A light motorcycle's rear shock absorber needs its main spring, which surrounds the damper.

Requirements, with heights from the body-end seat:
- The seats are 204 mm apart at full extension. The stroke closes them by 40 mm, and a hard blow by 6 mm more. The preload adjuster can take up a further 10 mm.
- The spring pushes with about 1 kN as fitted. The rate is 90 to 120 N/mm up to 3 kN, then rises. The force stays within 8.5 kN at 154 mm.
- It must never go solid.
- A centring sleeve, up to 46.4 mm across, fills the first 18 mm inside. A 44 mm cup fills the last 21 mm.
- The seats are flat, 63 mm across at the body end and 58 mm at the other.
- Nothing may pass an 80 mm diameter.
- It meets rain, salt and stones, and 50,000 are needed a year.

Two pitches in one wire give the rising rate without a second spring. I use 12 mm 55SiCr wire, 71 mm outside, so the 47 mm inside clears the sleeve and the cup.

With 9.75 working coils the rate is 79,500 × 12⁴ / (8 × 59³ × 9.75) = about 103 N/mm. Four coils at 14.5 mm pitch close first; the open coils, at up to 24 mm, carry on at about 175 N/mm.

The gaps total 71 mm as fitted. Stroke, hard blow and preload use 56 mm, which leaves 15 mm. At 8.5 kN the shear stress is 8 × 8,500 × 59 / (π × 12³) = 739 MPa, or about 970 MPa with the curvature factor; a hard blow at full preload adds about 15%. That calls for hardening, tempering, peening and presetting.

The ends are closed and ground flat over 270° to sit square. Powder coat keeps off salt and stones.

CAD program (FreeCAD, mm):

```python
"""Spring. Drawn at its fitted length."""

from math import cos, pi, sin
import FreeCAD as App
import Part
from FreeCAD import Vector

SPRING_D, WIRE, SPRING_L = 71, 12, 204
COILS = [(0.85, 12.2), (4, 14.5), (1, 18), (1, 22), (3.75, 24), (1, 12.2)]  # turns and pitch as fitted, from the body end
COIL_R, COIL_POINTS = (SPRING_D - WIRE) / 2, 20
COIL_START = -3.2


def coil_point(turn):
    """The middle of the spring's wire, so many turns from its tip."""
    z, left = COIL_START, turn
    for turns, pitch in COILS:
        z += pitch * max(0, min(turns, left))
        left -= turns
    return Vector(COIL_R * cos(2 * pi * turn), COIL_R * sin(2 * pi * turn), z)


steps = round(COIL_POINTS * sum(turns for turns, _ in COILS))
curve = Part.BSplineCurve()
curve.interpolate([coil_point(i / COIL_POINTS) for i in range(steps + 1)])
path = curve.toShape()
tip = Part.makeCircle(WIRE / 2, coil_point(0), path.tangentAt(path.FirstParameter))

spring = Part.Wire([path]).makePipeShell([Part.Wire([tip])], True, True)
spring = spring.common(
    Part.makeBox(2 * SPRING_D, 2 * SPRING_D, SPRING_L, Vector(-SPRING_D, -SPRING_D, 0))
)

result = spring
Part.show(result)
```
